- Closes the underside of a small brick-built beetle and holds its six hips from below. It also lets the owner plug the beetle onto other bricks.
- Datum: centre of the underside, x forward, z up.
- Above, at z = 3.2: six round hips, each with one oval seat, 4.8 by 5.8 and 2 deep, at x = 12, 4 and −12, y = ±4. A spacer has two seats 4.8 across and 2 deep, at x = −4, y = ±4.
- Below, at z = 0: a row of three brick studs at x = −8, 0 and 8, y = 0, each 1.7 high, made for 4.8 seats.
- Legs 5.5 thick, when square to the body, hang from hinges at y = ±12, z = 5.3. They should fold in under the body as far as possible.
- Pressed together by thumb, about 10 N a stud. Indoor use.
- 50,000 a year.

The plate has to grip eight seats above and three studs below, within one 3.2 layer. Grips of a few hundredths at this volume mean precision moulded ABS, pulled straight along the studs.

The top is 31.8 by 15.8 and carries eight studs of 4.87, each 0.07 tight. Below a 1.4 lip the sides step in to a straight foot of 23.8 by 7.8, just enough for three studs between 1.5 walls. The step also frees the legs: they fold about 19° past upright before they touch the lip, where a square lower edge would stop them near 13°.

The foot rises straight because of the bricks below. On a wider or longer brick the next studs stand 8 away and 1.7 high, and the lip's underside, at z = 1.8, clears them by 0.1. Sides that sloped from the foot out to the lip would be only about 0.8 up where those studs begin, and the plate would seat only on three studs that stand alone.

Two 3.1 pins between the lower studs guide them and leave the gripping to the walls. The upper studs are bored 2.8 wide and 1.7 deep. Solid ones would make lumps 3.1 thick with the lip, twice as thick as the foot's walls. Such lumps cool slowly and sink.

The part in CadQuery (millimetres):

```python
"""Belly plate. One plate high: 2 x 4 hollow studs above, stepped in all round to a straight foot that takes 1 x 3."""

import cadquery as cq

PITCH = 8
PLAY = 0.1  # a face stands this far inside its grid line
PLATE = 3.2
WALL = 1.5
SOCKET_DEPTH = 2
STUD_D = 4.87  # 0.07 tight in its seat
STUD_H = 1.7
STUD_LAND = 0.6  # a stud grips only at the seat's rim, where the wall gives
RELIEF = 0.1  # a stud or shank tapers this much a side beyond its land
STUD_BORE = 2.8  # in hollow studs
PIN_D = 3.1  # guides the studs and leaves the gripping to the walls
CORNER = 0.4  # inside a stud seat
LEAD_IN = 0.3
BELLY_LIP = 1.4  # its underside clears the studs beside the foot by 0.1
BELLY_STUDS = 4


def span(studs):
    return studs * PITCH - 2 * PLAY


def hollow_stud():
    """A stud standing on the origin: its gripping land, a slight taper and its lead-in."""
    r = STUD_D / 2
    bore = STUD_BORE / 2
    return (
        cq.Workplane("XZ")
        .polyline([
            (bore, 0),
            (r, 0),
            (r, STUD_LAND),
            (r - RELIEF, STUD_H - LEAD_IN),
            (r - RELIEF - LEAD_IN, STUD_H),
            (bore, STUD_H),
        ])
        .close()
        .revolve(360, (0, 0), (0, 1))
    )


def underside(nx):
    """The room for the studs below: they wedge between the walls."""
    pins = cq.Workplane("XY").rarray(PITCH, PITCH, nx - 1, 1).circle(PIN_D / 2).extrude(SOCKET_DEPTH)
    return (
        cq.Workplane("XY")
        .rect(span(nx) - 2 * WALL, span(1) - 2 * WALL)
        .extrude(SOCKET_DEPTH)
        .edges("|Z")
        .fillet(CORNER)
        .cut(pins)
    )


studs = (
    cq.Workplane("XY", origin=(0, 0, PLATE))
    .rarray(PITCH, PITCH, BELLY_STUDS, 2)
    .eachpoint(hollow_stud().val())
)

belly = (
    cq.Workplane("XY")
    .rect(span(BELLY_STUDS - 1), span(1))
    .extrude(PLATE - BELLY_LIP)
    .union(
        cq.Workplane("XY", origin=(0, 0, PLATE - BELLY_LIP))
        .rect(span(BELLY_STUDS), span(2))
        .extrude(BELLY_LIP)
    )
    .cut(underside(BELLY_STUDS - 1))
    .union(studs)
)

result = belly
```
